- The lowest and shortest of three stacked pipes in a jetting sword; it carries water to seven nozzles.
- Datum: the inner face of the head's back wall, from which the sword runs aft.
- The wall is 12.7 thick, with a hole of 165.5.
- The next pipe lies 230 above. Plates join the two, 60 either side of the middle.
- Nozzle sockets have a bore of 101.6 and sit underneath, every 475; the last is 3,160 aft.
- Flow: 300 m³/h at 16 bar, shared by jets of 18 bore.
- Loads at the root, possibly together: 390 kN along the pipe when the tip meets a boulder, and 34 kNm sideways.
- Scouring sand and sea water.
- 4 a year.

Strength at the root sets the steel, since 16 bar puts only 20 MPa round the wall. In tube of 165.1 × 6.35 the boulder gives 390,000 / 3,167 = 123 MPa and the side load 34,000,000 / 121,000 = 281. Together that is about 400 MPa, which S355 would not survive, so the tube is 42CrMo4.

It is sawn to 3,510, which puts 20 through the back wall for the weld and ends 330 behind the last nozzle's centre. The water runs at 4.6 m/s.

Over each nozzle I drill three holes of 25 in a row, 34 apart, in place of one large opening. They span 93 and stay inside the socket's bore. Together they pass nearly six times the jet's area, yet any one section loses only 25 mm of wall. The holes go through the underside alone. Sockets and plates are welded on with preheat, as is the root. All these welds are then tempered, 30 to 50 °C below the heat at which the tube itself was tempered: 42CrMo4 is otherwise left hard and brittle beside a weld, and can crack there in sea water.

The model, in CadQuery:

```python
"""Bottom pipe, aft along z from its front end, which lies 20 ahead of the back wall's inner face; x points down.

HEAD_Y, PIPE_ENDS and NOZZLE_ROWS count from the vehicle's origin, which puts that face at -1900.
"""

import cadquery as cq

HEAD_Y = (-3400, -1900)
PIPE_D = 165.1
PIPE_WALL = 6.35
PIPE_ENDS = (8240, 3780, 1590)
PIPE_SOCKET = 20
NOZZLE_PITCH = 475
FEED_HOLE = 25
FEED_HOLES = (-34, 0, 34)
NOZZLE_ROWS = [(7580, 8), (3600, 5), (1260, 7)]  # the last nozzle of each pipe, and how many
PIPE_START = HEAD_Y[1] - PIPE_SOCKET
NOZZLES = [[last - k * NOZZLE_PITCH for k in range(count)] for last, count in NOZZLE_ROWS]

row = 2
start = PIPE_START

pipe = (
    cq.Workplane("XY")
    .circle(PIPE_D / 2)
    .circle(PIPE_D / 2 - PIPE_WALL)
    .extrude(PIPE_ENDS[row] - start)
)
feed_holes = (
    cq.Workplane("YZ")
    .pushPoints([(0, y + run - start) for y in NOZZLES[row] for run in FEED_HOLES])
    .circle(FEED_HOLE / 2)
    .extrude(PIPE_D)
)

result = pipe.cut(feed_holes)
```
